Design the shaft that brings the belt drive's torque to the bevel gears under the robot's turret. It lies level. Distances are from the upright axis of the crown gear.

- Bevel pinion: 16 mm keyed bore, its back at 77.5 mm with a 0.5 mm shim behind it, largest diameter about 50 mm. Its own M6 set screw holds it along the shaft.
- Bearing 6205 from 78 to 93 mm, in a 52 mm bore.
- Bearing 6305 from 106 to 123 mm, in a 62 mm bore, against a step at 106 mm.
- Lip seal for a 25 mm shaft, from 126 to 133 mm.
- Belt pulley: 22 mm keyed bore, from 136 to 160 mm.

Everything goes in from the pulley's side. The shaft turns at up to 2,900 rpm and carries 17 N m at peak, reversing all day. Grease lies on the pinion's side, and dust on the other. We build 300 a year.

Stiffness and clean seats matter more here than strength. At 17 N m the pinion's teeth push with about 0.9 kN, 20 mm beyond the 16 mm shoulder. That puts about 45 MPa of bending into the shaft, which is little for 42CrMo4. It is turned, the seats of the bearings and the pulley are ground to k5 and the pinion's to k6, and the seal's track is hardened and ground.

A collar of 31 mm diameter and 13 mm length stands between the bearings. Both inner rings are pressed against it, one from each end. The pinion is smaller than the 52 mm bore, so the assembled shaft slides in through both bores.

Past the larger bearing the shaft runs on, slightly smaller, as the seal's track. The pulley sits on 22 mm against a shoulder. The shaft ends 0.5 mm inside the pulley's outer face, so a washer and an M6 screw in the shaft's end clamp the pulley and not the shaft. Keyways 6 and 5 mm wide carry the torque.

Two diameters need care. On a seat of 15.96 mm, with 0.04 mm of play, the pinion would work loose as the torque reverses, so its seat is ground to k6, 16.001 to 16.012 mm. If the seal's track were as large as the bearing's seat, the larger bearing, pressed on over it, would score it. So the track is ground to 24.90 to 24.95 mm from 124 mm outward, which the bearing clears and which is still within the seal's h11. A cone 0.5 mm long leads the bearing from there onto its seat.

The edge at 136 mm has only a 0.5 mm chamfer, which starts at 24 mm across, and the seal's lip needs a slope from 22.5 mm. Such a slope would leave the pulley no shoulder. So the seal goes on over a thin, smooth sleeve that covers this edge and tapers to 22 mm beyond the shaft's end; without it the edge can cut or fold the lip. The pulley's key goes in only once the sleeve is off.

The model, in build123d:

```python
"""J1 pinion shaft. It lies along z here, with the crown gear's axis at z = 0; the brief's distances are negative."""

import math
from typing import NamedTuple
from build123d import *

X, Y, Z = Vector(1, 0, 0), Vector(0, 1, 0), Vector(0, 0, 1)
PITCH = {3: 0.5, 4: 0.7, 5: 0.8, 6: 1, 8: 1.25, 10: 1.5, 12: 1.75, 16: 2}
KEYS = {12: (4, 2.5, 1.8), 14: (5, 3, 2.3), 16: (5, 3, 2.3), 19: (6, 3.5, 2.8), 22: (6, 3.5, 2.8), 28: (8, 4, 3.3)}  # DIN 6885: width, depth in shaft, in hub
LEAD_IN = 0.5
BEARING_GRIP = 0.01  # k5 on a shaft; every outer ring slides in a seat of H7


class Holes(NamedTuple):
    """A pattern of holes. at: their mouths; way: out of the metal; kind: drill, ream or tap; head: counterbore, diameter and depth; point: a blind hole ends in the drill's."""
    at: list
    way: Vector
    d: float
    depth: float
    kind: str = "drill"
    through: bool = True
    head: tuple = (0, 0)
    pitch: float = 0
    point: bool = False


class Cut(NamedTuple):
    """A milled face, pocket or bore: the outline round these circles (centre on the floor, radius), from the floor along way.
    cored: the diameter that is open already; fit: a seat of H7 with a lead-in; through: it has no floor."""
    circles: list
    way: Vector
    depth: float
    cored: float = 0
    fit: bool = False
    through: bool = False


def facing(at, way):
    return Plane(origin=at, x_dir=Y if abs(way.X) > 0.9 else X, z_dir=way)


def tapped(at, way, m, depth, through=False, pitch=0, head=(0, 0)):
    return Holes(at, way, m, depth, "tap", through, head, pitch or PITCH[m])


def slot(a, b, way, d, depth, through=False):
    return Cut([(Vector(a), d / 2), (Vector(b), d / 2)], way, depth, through=through)


def flat_circles(cut):
    """The plane of a cut's floor, and its circles in that plane, anticlockwise."""
    plane = facing(cut.circles[0][0], cut.way)
    flat = [(*tuple(plane.to_local_coords(p))[:2], r) for p, r in cut.circles]
    area = sum(a[0] * b[1] - a[1] * b[0] for a, b in zip(flat, flat[1:] + flat[:1]))
    return plane, flat if area >= 0 else flat[::-1]


def wraps(circles):
    """A line drawn taut round circles (u, v, r), anticlockwise; a negative r is hollow. For each: the angles of the normal where it arrives and leaves."""
    leave = [math.atan2(b[1] - a[1], b[0] - a[0]) - math.acos((a[2] - b[2]) / math.dist(a[:2], b[:2])) for a, b in zip(circles, circles[1:] + circles[:1])]
    return [(a, a + (b - a) % math.tau if c[2] > 0 else a - (a - b) % math.tau) for c, a, b in zip(circles, leave[-1:] + leave, leave)]


def outline(circles, plane=Plane.XY, grow=0):
    """That line as a face on a plane, grown all round."""
    circles = [(u, v, r + grow) for u, v, r in circles]
    if len(circles) == 1:
        u, v, r = circles[0]
        return Face(Wire.make_circle(r, plane.shift_origin(plane.from_local_coords((u, v, 0)))))
    arcs = [[plane.from_local_coords((u + r * math.cos(t), v + r * math.sin(t), 0)) for t in (a, (a + b) / 2, b)] for (u, v, r), (a, b) in zip(circles, wraps(circles))]
    return Face(Wire([e for arc, after in zip(arcs, arcs[1:] + arcs[:1]) for e in (Edge.make_three_point_arc(*arc), Edge.make_line(arc[2], after[0]))]))


def spun(profile, plane=Plane.XY):
    """The profile [(r, z), ...] turned about the plane's normal."""
    return Solid.revolve(Face(Wire.make_polygon([plane.from_local_coords((r, 0, z)) for r, z in profile])), 360, Axis(plane.origin, plane.z_dir))


def broken(profile, size=LEAD_IN):
    """A turned profile, anticlockwise, with its square outside corners chamfered."""
    out = []
    for a, b, c in zip(profile[-1:] + profile, profile, profile[1:] + profile[:1]):
        p, q = (Vector(*b) - Vector(*a)).normalized(), (Vector(*c) - Vector(*b)).normalized()
        square = b[0] > 0 and p.cross(q).Z > 0.99
        out += [(b[0] - size * p.X, b[1] - size * p.Y), (b[0] + size * q.X, b[1] + size * q.Y)] if square else [b]
    return out


def cutters(cuts):
    """What milled faces, pockets and bores take away."""
    for cut in cuts:
        plane, circles = flat_circles(cut)
        if cut.fit:
            r = circles[0][2]
            yield spun([(0, 0), (r, 0), (r, cut.depth - LEAD_IN), (r + LEAD_IN, cut.depth), (0, cut.depth)], plane)
        else:
            yield Solid.extrude(outline(circles, plane), cut.way * cut.depth)


def drills(holes):
    """What a pattern of holes takes away. A blind thread is drilled three pitches deeper."""
    r, (head, sunk) = holes.d / 2, holes.head
    profile = [(head / 2, 0), (head / 2, -sunk), (r, -sunk)] if head else [(r, 0)]
    profile += [(r, -holes.depth)]
    if holes.kind == "tap" and not holes.through:
        core = r - holes.pitch / 2
        profile += [(core, -holes.depth), (core, -holes.depth - 3 * holes.pitch)]
    drill = spun([(0, 0), *profile, (0, profile[-1][1] - 0.3 * holes.d * holes.point)])
    return [drill.moved(facing(p, holes.way).location) for p in holes.at]


def turned(profile):
    with BuildPart() as piece:
        with BuildSketch(Plane.XZ):
            Polygon(*profile, align=None)
        revolve(axis=Axis.Z)
    return piece.part


PINION_BACK, PINION_COLLAR, PINION_BEARING, PINION_SHOULDER = -78, -93, -106, -136  # along z
SEAL_TRACK, TRACK_START = 24.92, -124  # its diameter, 24.90 to 24.95, which the larger bearing clears; the seal goes on over a sleeve


def journal(d):  # k5, under the bearings' inner rings and the pulley; at 16 mm it is k6, under the pinion
    return (d + BEARING_GRIP) / 2


def keyways(keys):
    return {f"keyway {k + 1}": keyway(*key) for k, key in enumerate(keys)}


def keyway(d, z0, z1):
    width, depth, _ = KEYS[d]
    return slot((d / 2 - depth, 0, z0 + width / 2), (d / 2 - depth, 0, z1 - width / 2), X, width, depth + 1)


PINION_END, PINION_TIP, PULLEY_KEY = -159.5, -50, 22
PINION_SHAFT = broken([(0, PINION_END), (journal(22), PINION_END), (journal(22), PINION_SHOULDER), (SEAL_TRACK / 2, PINION_SHOULDER), (SEAL_TRACK / 2, TRACK_START), (journal(25), TRACK_START + LEAD_IN), (journal(25), PINION_BEARING), (15.5, PINION_BEARING), (15.5, PINION_COLLAR),
                       (journal(25), PINION_COLLAR), (journal(25), PINION_BACK), (journal(16), PINION_BACK), (journal(16), PINION_TIP), (0, PINION_TIP)])
PINION_KEYS = [(22, PINION_END + 1, PINION_END + 1 + PULLEY_KEY), (16, PINION_BACK + 4, PINION_BACK + 24)]
PINION_HOLES = {"end": tapped([Z * PINION_END], -Z, 6, 15)}
blank = turned(PINION_SHAFT)
cuts = keyways(PINION_KEYS)
holes = PINION_HOLES

with BuildPart() as piece:
    add(blank)
    for cutter in cutters((cuts or {}).values()):
        add(cutter, mode=Mode.SUBTRACT)
    for pattern in (holes or {}).values():
        add(drills(pattern), mode=Mode.SUBTRACT)

result = piece.part
```
